Everything that turns in this 8,000 rpm servo motor sits on one shaft. Positions are in mm behind the motor's mounting face.

- Customer's coupling: plain end 9 k6, from -20 to 0, with an M3 centre thread
- Front bearing, bore 15: 5 to 14
- Magnet core, bore 14, pressed on: 21 to 43.9
- Rear bearing, bore 10: 53 to 61
- Brake parts that do not turn, bore 10.5: 63 to 90.7
- Brake hub, bore 8, with a 2 x 2 x 6 key and a circlip behind it: 91.7 to 99.2
- Encoder hub, bore 6: from 101.7, drawn against the shaft's end at 109 by an M3 screw

Loads are 150 N radially at -10, 1.47 Nm of peak torque and 2 Nm from the brake. 8,000 a year.

The highest bending stress is modest: 150 N x 10 mm at the root of the 9 mm end gives 21 MPa. C45 without hardening is enough, and a 0.6 mm fillet eases that root.

I turn the shaft from bar and grind the seats between centres, so they run true to each other. The M3 centre holes at both ends serve grinding first and the screws later.

An 18 mm collar from 14 to 21 mm stops the front bearing on one side and the core on the other. From there the diameters only fall: 15 and 9 mm forward; 14, 12.5, 10, 9.5, 8 and 6 mm rearward. Each part slides freely over the seats before its own. The 9.5 mm neck leaves 0.5 mm all round inside the brake.

The bearing journals are 0.005 mm over nominal and the core seat 0.025 mm. The key seat is 1.2 mm deep, and the circlip groove 7.6 mm across.

CAD program (CadQuery, mm):

```python
"""Shaft."""

import math
import cadquery as cq

CHAMFER, SMALL_CHAMFER = 0.5, 0.3
TAP_DRILL = {2.5: 2.05, 3: 2.5, 54: 52.95}
TAP_DEPTH, DRILL_DEPTH, DRILL_POINT = 8, 10, 140
FRONT_BORE = 15
FRONT_W = 9
FRONT_BEARING_Y = 5
REAR_JOURNAL = 10
REAR_W = 8
BEARING_GRIP = 0.005  # k5 journals: 4 um of the C3 clearance is left at the least
CORE_GRIP = 0.025
HUB_GRIP = 0.01
SHEET_T, SHEETS, STACK_Y = 0.35, 54, 23
STACK_L = SHEET_T * SHEETS
SHAFT_D, SHAFT_OUT, SHAFT_ROOT_R, CENTRE_SINK = 9, 20, 0.6, 5.3  # IEC 60072 shaft end 9 k6 x 20; DIN 332-D M3 centre
END_GRIP = 0.005  # the middle of k6
COLLAR_D, CORE_SEAT, WAIST_D, BRAKE_NECK_D, HUB_SEAT, STUB_D, STUB_SINK = 18, 14, 12.5, 9.5, 8, 6, 4
STUB_Y, SHAFT_END_Y, SLIP = 101, 109, 0.02
CORE_LAND = 2
KEY_W = 2
KEY_L = 6
KEY_SEAT = 1.2
HUB_GROOVE_W = 0.9
HUB_GROOVE_D = 7.6
CORE_Y, CORE_L = STACK_Y - CORE_LAND, STACK_L + 2 * CORE_LAND
SHIELD_Y = 53
SHIELD_L = 11.5
BRAKE_Y = SHIELD_Y + SHIELD_L
BRAKE_L = 23
BRAKE_GAP = 0.2
PLATE_T = 3
DISC_T = 4
SPACER_L = BRAKE_GAP + PLATE_T + DISC_T
POLE_Y = BRAKE_Y + BRAKE_L
PLATE_Y = POLE_Y + SPACER_L
HUB_L, HUB_GAP = 7.5, 1  # the armature stays clear of the hub with the rotor at its circlip and the lining worn
HUB_Y = PLATE_Y - DISC_T + HUB_GAP


def tan(angle):
    return math.tan(math.radians(angle))


def turned(points):
    """A solid turned about z, from (radius, z) corners."""
    return cq.Workplane("XZ").polyline(points).close().revolve(360, (0, 0), (0, 1))


def blind_m3(tapped=TAP_DEPTH, drilled=DRILL_DEPTH):
    """A tapped hole that goes down from z = 0, with the drilled hole and its point under the thread."""
    core = TAP_DRILL[3] / 2
    return turned([(0, 0), (1.5, 0), (1.5, -tapped), (core, -tapped), (core, -drilled), (0, -drilled - core / tan(DRILL_POINT / 2))])


SHAFT_STEPS = [  # diameter, where it ends, lead-in chamfer
    (SHAFT_D + END_GRIP, 0, CHAMFER),
    (FRONT_BORE + BEARING_GRIP, FRONT_BEARING_Y + FRONT_W, SMALL_CHAMFER),
    (COLLAR_D, CORE_Y, SMALL_CHAMFER),
    (CORE_SEAT + CORE_GRIP, CORE_Y + CORE_L + 1, SMALL_CHAMFER),
    (WAIST_D, SHIELD_Y, SMALL_CHAMFER),
    (REAR_JOURNAL + BEARING_GRIP, SHIELD_Y + REAR_W + 1, (REAR_JOURNAL + BEARING_GRIP - BRAKE_NECK_D) / 2),
    (BRAKE_NECK_D, HUB_Y, SMALL_CHAMFER / 3),
    (HUB_SEAT + HUB_GRIP, STUB_Y, SMALL_CHAMFER),
    (STUB_D - SLIP, SHAFT_END_Y, SMALL_CHAMFER),
]


def shaft_outline(steps=SHAFT_STEPS):
    """(radius, z) from the tip to the rear end; each step is chamfered where it stands above its neighbour."""
    points, start = [], -SHAFT_OUT
    sizes = [0, *(step[0] for step in steps), 0]
    for before, (d, end, lead), after in zip(sizes, steps, sizes[2:]):
        points += [(d / 2 - lead, start), (d / 2, start + lead)] if before < d else [(d / 2, start)]
        points += [(d / 2, end - lead), (d / 2 - lead, end)] if after < d else [(d / 2, end)]
        start = end
    return [p for p, q in zip(points, [*points[1:], (0, 0)]) if math.dist(p, q) > 1e-6]


shaft = turned([(0, CENTRE_SINK / 2 / tan(30) - SHAFT_OUT), (CENTRE_SINK / 2, -SHAFT_OUT), *shaft_outline(),
                (STUB_SINK / 2, SHAFT_END_Y), (0, SHAFT_END_Y - STUB_SINK / 2 / tan(30))])
root = cq.selectors.BoxSelector((-SHAFT_D / 2 - 1, -SHAFT_D / 2 - 1, -0.1), (SHAFT_D / 2 + 1, SHAFT_D / 2 + 1, 0.1), boundingbox=True)
shaft = shaft.edges(root).fillet(SHAFT_ROOT_R)

shaft = shaft.cut(blind_m3().rotate((0, 0, 0), (1, 0, 0), 180).translate((0, 0, -SHAFT_OUT)))
shaft = shaft.cut(blind_m3().translate((0, 0, SHAFT_END_Y)))

keyway = (
    cq.Workplane("XZ", origin=(0, HUB_SEAT / 2 - KEY_SEAT, HUB_Y + HUB_L / 2))
    .slot2D(KEY_L, KEY_W, 90)
    .extrude(-KEY_W)
)
hub_groove = (
    cq.Workplane("XY", origin=(0, 0, HUB_Y + HUB_L))
    .circle(BRAKE_NECK_D / 2)
    .circle(HUB_GROOVE_D / 2)
    .extrude(HUB_GROOVE_W)
)

result = shaft.cut(keyway).cut(hub_groove)
```
